Two cable chains meet behind the moving bridge of a gantry, and both need support there. Datum: the rear face of the bridge's two brackets, the middle between them, and the level on which the chains lie.

The brackets have M4 threads 184 and 234 mm to either side of the middle, 15 mm above that level.

The first chain, 19 mm wide, rolls along the bridge with its centre 19.5 mm behind the face. Its lower run reaches 246 mm to the left at full travel. Its fixed bracket takes two M3 at 15.5 and 23.5 mm behind the face, 21.5 mm left.

The second chain comes from behind. Its end bracket, 36 mm wide, takes two M3 at 52 mm behind the face, 110 and 132 mm right, and its pivot is 64.5 mm behind the face. Cable clips stand 50 and 190 mm to the right.

Chains and cables weigh under 5 N. Build rate: 300 a year.

A single bent sheet of 5052-H32, 2 mm thick, carries both chains. Its floor is 490 mm long and 34 mm wide, so it supports the first chain's lower run almost to its furthest point on the left and has room for the clips on the right.

The flange lies against the brackets and is 25 mm high, which takes in the M4 holes. It also stiffens the long floor. A flat strip would sag 5 x 368³ / (48 x 70,000 x 22.7 mm⁴) = 3.3 mm between the inner screws; with the flange it stays practically straight.

The second chain ends further back, so a tab 42 mm wide runs out to 64.5 mm, level with that chain's pivot. It stays flat with the floor, so the part still has only one bend.

Four 4.2 mm holes take press-in M3 nuts for the two brackets, and two 4 mm holes take studs for the clips. The stud holes are 26 mm behind the face and so 8 mm from the floor's edge; a press-in M4 stud needs 7.2 mm, or the edge bulges and the stud holds less. At 28 mm behind the face they would have only 6 mm. Corners are rounded to 2 mm.

The model, in CadQuery:

```python
"""Chain shelf. The X (first) chain rolls on it, and its tab takes the Y (second) chain's moving end.
The floor's underside lies on z = 0, so the chains lie on z = 2. The flange lies on x = 0 against the cheeks, the bridge's two brackets; x runs backward from them, and y to the left from the middle."""

import cadquery as cq

CLEAR = {3: 3.4, 4: 4.5, 5: 5.5, 6: 6.6}
STUD_D = 4
CLINCH_HOLE = 4.2
BASE_H = 20
CARRIAGE_L = 49
CARRIAGE_TOP = 61
TOOL_HOLES = (60, 40)
SPAN = 418  # between the middles of the two cheeks
Y_AT = 267
SEAT_FRONT = TOOL_HOLES[1] / 2 - BASE_H / 2
SEAT_BACK = SEAT_FRONT + BASE_H
LEG_T = 20
CHEEK_STEP = SEAT_BACK - CARRIAGE_L / 2
CHEEK_T = LEG_T - CHEEK_STEP
BRIDGE_BACK = Y_AT + SEAT_BACK
CHAIN_R = 38
X_CHAIN, Y_CHAIN = (16, 17), (30, 18)  # inner width, links
ANCHOR_HOLE = 12.5
ANCHOR_IN = 4
SHEET_T, SHEET_BEND, SHEET_CORNER = 2, 2, 2
TRAY_TOP = 22
Y_LANE = 121
Y_MOVING = 376
SHELF_TOP, SHELF_FRONT, SHELF_W, SHELF_L, SHELF_FLANGE, SHELF_TAB = TRAY_TOP + 2 * CHAIN_R, BRIDGE_BACK + CHEEK_T, 34, 490, 25, 42  # behind the cheeks
SHELF_SCREW_X, SHELF_SCREW_UP, SHELF_CLIP_XS = 25, 17, (50, 190)  # SHELF_SCREW_X: either side of a cheek's middle
X_LANE = 331
X_FIXED = -34
STUD_EDGE = 8  # from a stud's middle to the floor's edge; a press-in M4 stud needs 7.2
CHEEK_THREADS = [(side * SHELF_SCREW_X, SHELF_TOP - SHEET_T + SHELF_SCREW_UP - CARRIAGE_TOP) for side in (-1, 1)]


def anchor_spread(chain):
    """Where a chain bracket's two screws stand across it."""
    return [side * (chain[0] / 2 - ANCHOR_IN) for side in (-1, 1)]


SHELF_SCREW_YS = [cheek * SPAN / 2 + x for cheek in (-1, 1) for x, _ in CHEEK_THREADS]
SHELF_NUTS = [*[(X_LANE - SHELF_FRONT + across, -X_FIXED - ANCHOR_HOLE) for across in anchor_spread(X_CHAIN)],
              *[(Y_MOVING - ANCHOR_HOLE - SHELF_FRONT, across - Y_LANE) for across in anchor_spread(Y_CHAIN)]]
SHELF_STUDS = [(SHELF_W - STUD_EDGE, -x) for x in SHELF_CLIP_XS]
SHELF_TAB_END = Y_MOVING - SHELF_FRONT


def angle_section(plane, leg, flange, thickness, radius):
    """A bent sheet with its outer corner on the origin."""
    outer = radius + thickness
    return (
        cq.Workplane(plane)
        .moveTo(leg, 0)
        .lineTo(leg, thickness)
        .lineTo(outer, thickness)
        .tangentArcPoint((thickness, outer), relative=False)
        .lineTo(thickness, flange)
        .lineTo(0, flange)
        .lineTo(0, outer)
        .tangentArcPoint((outer, 0), relative=False)
        .close()
    )


tab = cq.Workplane("XY", origin=(SHELF_W, -Y_LANE, 0)).box(
    SHELF_TAB_END - SHELF_W, SHELF_TAB, SHEET_T, centered=(False, True, False)
)

shelf = (
    angle_section("XZ", SHELF_W, SHELF_FLANGE, SHEET_T, SHEET_BEND)
    .extrude(SHELF_L / 2, both=True)
    .union(tab)
)

# the corners of the floor and its tab, then those of the flange
floor_edge = cq.selectors.BoxSelector(
    (SHELF_W - 1, -SHELF_L, -1), (SHELF_TAB_END + 1, SHELF_L, SHEET_T + 1)
)
shelf = shelf.edges("|Z").edges(floor_edge).fillet(SHEET_CORNER)
shelf = shelf.edges("|X and >Z").fillet(SHEET_CORNER)

shelf = (
    shelf.copyWorkplane(cq.Workplane("YZ"))
    .pushPoints([(y, SHELF_SCREW_UP) for y in SHELF_SCREW_YS])
    .circle(CLEAR[4] / 2)
    .cutBlind(SHEET_T)
    .copyWorkplane(cq.Workplane("XY"))
    .pushPoints(SHELF_NUTS)
    .circle(CLINCH_HOLE / 2)
    .cutBlind(SHEET_T)
    .copyWorkplane(cq.Workplane("XY"))
    .pushPoints(SHELF_STUDS)
    .circle(STUD_D / 2)
    .cutBlind(SHEET_T)
)

result = shelf
```
